The cam of a rope clamp turns on this pin, which must stay in place for the life of the product. Measured forward from the front face of the frame's back wall, that wall runs from -4 to 0 mm with a 6.0 mm hole, and a flap of the same frame from 14 to 18 mm with a 7.0 mm hole. The cam has a 7.1 mm bore and bears through two ears, 2.2 mm thick, whose outer faces are 13.4 mm apart. It thrusts the pin sideways with 7.1 kN and must still turn freely after assembly, so the flap must not be drawn in. A spring coil, 9.3 mm inside at its tightest, surrounds the pin between the ears. Mud and water get in; 30,000 are wanted yearly.

Strength and a free cam decide this pin. The shank is 6.9 mm through flap and cam and steps to 5.9 mm in the back wall. The step seats on that wall, so spinning the tail over clamps the back wall alone. The head, 9 mm across, stands 0.4 mm clear of the flap and cannot pull the fold shut.

Each ear loads the pin 3.4 mm from the middle of its wall: 3565 × 3.4 / 32.3 mm³ = 376 MPa in bending. Shear in the thinner end is 3565 / 27.3 = 130 MPa. Annealed stainless would yield, so I cold head it from drawn 304 wire of at least 450 MPa proof stress and leave it without heat treatment. That grade resists rust and is still ductile enough to form the 8.6 mm tail.

CAD program (FreeCAD, mm):

```python
"""Cam rivet, drawn with its tail already spun over.

Z points forward; Z = 0 is the underside of the head, 18.4 mm forward of the back wall's front face.
"""

import FreeCAD as App
import Part
from FreeCAD import Vector

SHEET = 4
CHANNEL = 14  # between the back wall and the flap
PIVOT_D, PIVOT_TAIL_D = 7, 6  # in the flap, and in the back wall
PLAY = 0.1
CAM_HEAD = (9, 2)
CAM_TAIL = (8.6, 1.5)
HEAD_RELIEF = 0.4  # the cam rivet seats on the back wall by its shoulder alone, so that setting it can't close the fold on the cam
SHOULDER = CHANNEL + SHEET + HEAD_RELIEF
CAM_SHANK = [(PIVOT_D, 0, SHOULDER), (PIVOT_TAIL_D, SHOULDER, SHEET)]  # diameter, depth, length

(head_d, high), (tail_d, low), end = CAM_HEAD, CAM_TAIL, -SHOULDER - SHEET
rim = (head_d / 2, high / 4)
rise = high - rim[1]
dome_r = (rim[0] ** 2 + rise**2) / (2 * rise)  # level at the crown

dome = Part.makeSphere(dome_r, Vector(0, 0, high - dome_r))
head = Part.makeCylinder(head_d / 2, high).common(dome)

shank = [
    Part.makeCylinder((d - PLAY) / 2, long, Vector(0, 0, -depth - long))
    for d, depth, long in CAM_SHANK
]

tail = Part.makeCylinder(tail_d / 2, low, Vector(0, 0, end - low))
tail_rim = [e for e in tail.Edges if e.BoundBox.ZMax < end - low / 2]
tail = tail.makeFillet(0.7 * low, tail_rim)

result = head.multiFuse([*shank, tail]).removeSplitter()
Part.show(result)
```
